Each rotor blade of our helicopter is turned in pitch by an arm bolted to its grip. Two per machine, 300 a year, in the open air.

Use the blade's pitch axis: x outward from the mast, and "ahead" meaning toward the leading edge. The grip has a flat 20 ahead of the axis, 18 wide, with M5 threads at x 103 and 119. The arm must carry a lever on an M4 shoulder screw that points along x, 65 ahead of the axis and level with it, with its seat at x 31; the thread is 6 long. Between the two stands the hub's yoke, reaching 28 ahead as far as x 85, with a bolt head that reaches 36 ahead from x 59 to 73.

The lever pushes up or down on the screw, 240 N at the servos' rated torque and 480 N at stall.

The arm has to start outboard on the grip, pass in front of the yoke and end well inboard. It is a cranked profile 14 thick, milled from plate, and clears the yoke by about 3 mm and its bolt head by nearly 7.

The foot is 37 long and takes both M5 screws. Beside it the profile steps in to make room for the inner screw's head, which leaves a neck 9.7 × 14. That neck sets the material. At stall it sees about 74 MPa in bending and 88 in torsion, together some 170 MPa. 7075-T6 yields near 500 and 6061-T6 at about 275, so neither would bend. At rated torque the stress halves to 85.

But the load swings with every turn of the rotor, and that decides. A neck 3 narrower would see 158 MPa at rated torque, which is about all that 7075-T6 bears over many millions of swings, even without a notch. The inside corner by the screw's head has a radius of 1.5, which still clears the head. The rounded corner adds at most half to the 85, which makes some 130: 7075-T6 bears that, but 6061-T6, good for about 95 over as many swings, would crack.

The other weak point is the two screws, only 16 apart. At stall the joint must hold about 2.8 kN sideways at the inner one, and by friction it can't: even a class 12.9 screw, tightened to some 12 kN, holds only about 1.8 kN. With screws alone it would slip. They would survive, but their 5.5 holes would let the arm's inboard end shift by 2.6 mm to either side, which turns the blade by 2.3°. So each screw has a steel sleeve round it, 8 outside, 5.5 inside and 5.5 long, in reamed seats 3 deep in both foot and grip. The sleeves take the 2.8 kN at no more than about 140 MPa, and the grip's threads keep 5 of their 8 mm.

The seats are 8 H7 and the sleeves 8 f7, so that they go together if each part's seats are 16 ± 0.01 apart. Their play of at most 0.043 still lets the arm's end shift by up to 0.45 mm to either side at stall, or 0.4° of pitch. At rated torque the inner screw's share is 1.4 kN, which friction does hold, but only if the screws are class 12.9 and tightened to the 12 kN. A class 8.8 screw, at some 7 kN, would let the arm shift at every turn, so class 12.9 is a must. The grip's designer is asked for its two seats, 8 H7 and 3 deep, round the threads at x 103 and 119.

The inboard end is a flat face with an M4 hole 8 deep for the lever's screw.

The part in build123d (millimetres):

```python
"""Pitch arm. x runs outward along the blade's pitch axis, from the mast; ahead is toward -y."""

from build123d import *

PITCH_ARM = 65
ARM_BOLTS = (103, 119)
MIXER_X = 31
TOP, END, SIDE = Plane.XY, Plane.YZ, Plane.XZ  # a sketch on SIDE is extruded toward -y
ADD = Mode.ADD
CUT = Mode.SUBTRACT


def outline(points, r=0):
    """A polygon with its corners rounded by r, or by a point's third number."""
    face = Face(Wire.make_polygon([p[:2] for p in points]))
    for u, v, radius in [(*p, r)[:3] for p in points]:
        if radius:
            face = face.fillet_2d(radius, [face.vertices().sort_by_distance((u, v, 0))[0]])
    return face


def slab(sketch, start, end, on=TOP, mode=ADD):
    """Extrudes a sketch between two levels of a plane."""
    return extrude(on.offset(start) * sketch, amount=end - start, dir=on.z_dir, mode=mode)


def bosses(centres, d, start, end, on=TOP, mode=ADD):
    add([Solid.make_cylinder(d / 2, end - start, Plane(on.from_local_coords((u, v, start)), on.x_dir, on.z_dir)) for u, v in centres], mode=mode)


def holes(centres, d, start, end, on=TOP):
    bosses(centres, d, start, end, on, CUT)


with BuildPart() as arm:
    slab(outline([(127, -20), (90, -20), (86, -36, 6), (50, -57, 10), (MIXER_X, -PITCH_ARM + 7), (MIXER_X, -PITCH_ARM - 7), (54, -PITCH_ARM - 7, 10),
                  (95, -47, 6), (97, -32, 1.5), (127, -32)]), -7, 7)
    holes([(x, 0) for x in ARM_BOLTS], 5.5, 20, 32, SIDE)
    holes([(x, 0) for x in ARM_BOLTS], 8, 20, 23, SIDE)  # seats for the screws' sleeves, reamed to H7
    holes([(-PITCH_ARM, 0)], 4, MIXER_X, MIXER_X + 8, END)

result = arm.part
```
